- The upright pin on which a glazing robot's head swings sideways, by hand.
- Datum: the top face of the upper tongue; the pin goes in from above.
- Upper tongue 12 mm thick, then a 90 mm gap, then a lower tongue 20 mm thick. Both have 30 mm holes.
- A boss in the gap turns on two greased bronze bushes, bore 30.06 mm, each 30 mm long, middles 54 mm apart. It has 0.4 mm of end play before the pin's screw is tightened, and some of it must remain afterwards.
- Under the lower tongue lie a picked ring, 2 mm nominal, and a washer 40 x 5 mm with an M8 x 20 countersunk screw.
- A 5 mm high keeper on the upper tongue has its straight face 16.3 mm from the axis, to stop the pin turning.
- Load: a 600 kg pane 245 mm out, 1.44 kN m. Dust and rain.
- 200 a year.

The tongues' middles are 106 mm apart, so each pushes on the pin with 1.44 / 0.106 = 13.6 kN. At the lower bush that bends it with 13.6 x 28 = 380 N m, or 145 MPa in a 30 mm pin. 42CrMo4, hardened and ground, carries this with a wide margin and gives the bushes a hard, smooth track. Plating keeps off rust.

The shank is 29.94 mm, a slide fit in the tongues. It is 123.8 mm long under the head, 0.2 mm short of the ring's outer face. The screw draws the tongues in by that much, then seats the washer on the pin. That uses half of the 0.4 mm play and never pinches the boss.

The head is 40 x 5 mm, with one flat milled 16 mm from the axis, 0.3 mm off the keeper. The foot is tapped M8, 18 mm deep, behind a 9 mm countersink.

CAD program (FreeCAD, mm):

```python
"""Turn pin."""

import math
import FreeCAD as App
import Part
from FreeCAD import Vector

RUN = 0.06
CHEEK_T = 12
TURN_RING_T = 2  # the tongues' thick plates scatter most: one or two rings make up 0.4 to 3.6 under the turn pin's washer
PIN_HEAD = 5
PIN_SHORT = 0.2
PIN_MOUTH = 9  # a 60 degree countersink in each pin's end clears the run-out of the screw's thread
PIN_FLAT = 1
TONGUE_Z = 45
LOWER_TONGUE_T = 20
TAP_DRILL = {5: 4.2, 6: 5, 8: 6.8, 10: 8.5, 12: 10.2, 16: 14, 20: 17.5}


def slope(angle):
    return math.tan(math.radians(angle))


def turn(*profile):
    """Revolves a profile of (radius, z) about z."""
    points = [Vector(x, 0, z) for x, z in profile]
    face = Part.Face(Part.makePolygon(points + points[:1]))
    return face.revolve(Vector(0, 0, 0), Vector(0, 0, 1), 360)


def tapped(d, depth, z):
    """A blind tapped hole that rises from z, with the tap drill's run-out and point."""
    core, floor = TAP_DRILL[d], depth + 0.6 * d
    return turn((0, z), (d / 2, z), (d / 2, z + depth), (core / 2, z + depth), (core / 2, z + floor), (0, z + floor + core / 2 * slope(31)))


TURN_GRIP = 2 * TONGUE_Z + CHEEK_T + LOWER_TONGUE_T
d = 30
grip = TURN_GRIP + TURN_RING_T

r, head, foot = (d - RUN) / 2, d / 2 + 5, PIN_SHORT - grip
p = turn((0, foot + PIN_MOUTH / 2 / slope(30)), (PIN_MOUTH / 2, foot), (r - 1, foot), (r, foot + 1), (r, 0), (head, 0), (head, PIN_HEAD - 1), (head - 1, PIN_HEAD), (0, PIN_HEAD))
p = p.cut(Part.makeBox(head, 2 * head, 2 * PIN_HEAD, Vector(d / 2 + PIN_FLAT, -head, -PIN_HEAD / 2)))
p = p.cut(tapped(8, 18, foot))

result = p
Part.show(result)
```
